- Carries four independent jaws that grip work on a small rotary table. Depths are from its front face.
- Jaws: hardened steel, 28 mm long, 10.94 mm wide, reaching 8.9 mm deep. A 7.6 mm waist runs from 2.94 to 6.06 mm. A 5.4 mm wide tooth below reaches 11.5 mm deep into its screw's neck. They leave at the rim.
- Jaw screws: M12, radial, 15 mm deep, turned from the rim; they travel with the jaws.
- Behind: an 80 mm plate with a register 55.96 mm across and 2.5 mm high, and four M5 holes on a 67 mm circle.
- Room: at most 41 mm thick.
- Loads: 5 N m on a key gives 5 / (0.2 x 0.012) = 2,100 N per jaw, up to 12.5 mm above the face. Cutting adds 200 N.
- Drills may break through the work's centre. Swarf, oil.
- 1,500 a year.

Gripping force bends the body open across its slots. The weakest section is the floor under the crossing screw bores, 5 mm thick over the recess. With 2,100 N at the jaw tips, 37 mm above that section's centre, bending gives 2,100 x 37 / 490 mm³, about 160 MPa. That is too near grey iron's breaking strength, so the body is ductile iron.

It is turned to 80 x 29 mm, with a 56 x 3 mm recess for the register and a 20 mm bore that gives drills room. Two slots, 11 mm wide, cross the whole face, so cutters run straight through and jaws leave at the rim. Ribs 3 mm thick narrow them to 8 mm and stop the jaws lifting.

The M12 bores are tapped before a 6 mm channel for the jaw's tooth opens them, so the tap is guided all round. Four counterbored holes for M5 screws sit between the slots.

CAD program (CadQuery, mm):

```python
"""Chuck body."""

import cadquery as cq

EDGE = 0.5
ENGRAVE = 0.3
CHUCK_D = 80
CHUCK_T = 29
CHUCK_BORE = 20
RINGS = (18.5, 26, 33.5)
REGISTER_D, RECESS, SCREW_R, SINK_D, SINK = 56, 3, 33.5, 9.5, 5.3
WAY_W, RIB_GAP, RIB_TOP, RIB_BOTTOM, WAY_FLOOR, CHANNEL_W = 11, 8, -3, -6, -9, 6  # depths from the face
JAW_M = 12
JAW_AXIS = -15
FACE_EDGE = 0.8

# The turned outline, with its chamfers.
CHUCK = [
    (REGISTER_D / 2, -CHUCK_T + EDGE),
    (REGISTER_D / 2 + EDGE, -CHUCK_T),
    (CHUCK_D / 2 - EDGE, -CHUCK_T),
    (CHUCK_D / 2, -CHUCK_T + EDGE),
    (CHUCK_D / 2, -FACE_EDGE),
    (CHUCK_D / 2 - FACE_EDGE, 0),
    (CHUCK_BORE / 2, 0),
    (CHUCK_BORE / 2, RECESS - CHUCK_T),
    (REGISTER_D / 2, RECESS - CHUCK_T),
]

chuck = cq.Workplane("XZ").polyline(CHUCK).close().revolve(360, (0, 0, 0), (0, 1, 0))

# Jaw ways, crossing at the centre
for across in "XZ", "YZ":
    for width, top, bottom in (
        (WAY_W, 0, RIB_TOP),
        (RIB_GAP, 0, WAY_FLOOR),
        (WAY_W, RIB_BOTTOM, WAY_FLOOR),
        (CHANNEL_W, 0, JAW_AXIS),
    ):
        chuck = chuck.cut(
            cq.Workplane(across)
            .center(0, (top + bottom) / 2)
            .rect(width, top - bottom)
            .extrude(CHUCK_D / 2, both=True)
        )
    chuck = chuck.cut(
        cq.Workplane(across)
        .center(0, JAW_AXIS)
        .circle(JAW_M / 2)
        .extrude(CHUCK_D / 2, both=True)
    )

# Mounting screws
chuck = (
    chuck.copyWorkplane(cq.Workplane("XY"))
    .polarArray(SCREW_R, 45, 360, 4)
    .cboreHole(5.5, SINK_D, SINK)
)

# Engraved rings
for r in RINGS:
    chuck = chuck.cut(
        cq.Workplane("XZ")
        .polyline([(r - ENGRAVE, 0), (r, -ENGRAVE), (r + ENGRAVE, 0)])
        .close()
        .revolve(360, (0, 0, 0), (0, 1, 0))
    )

result = chuck
```
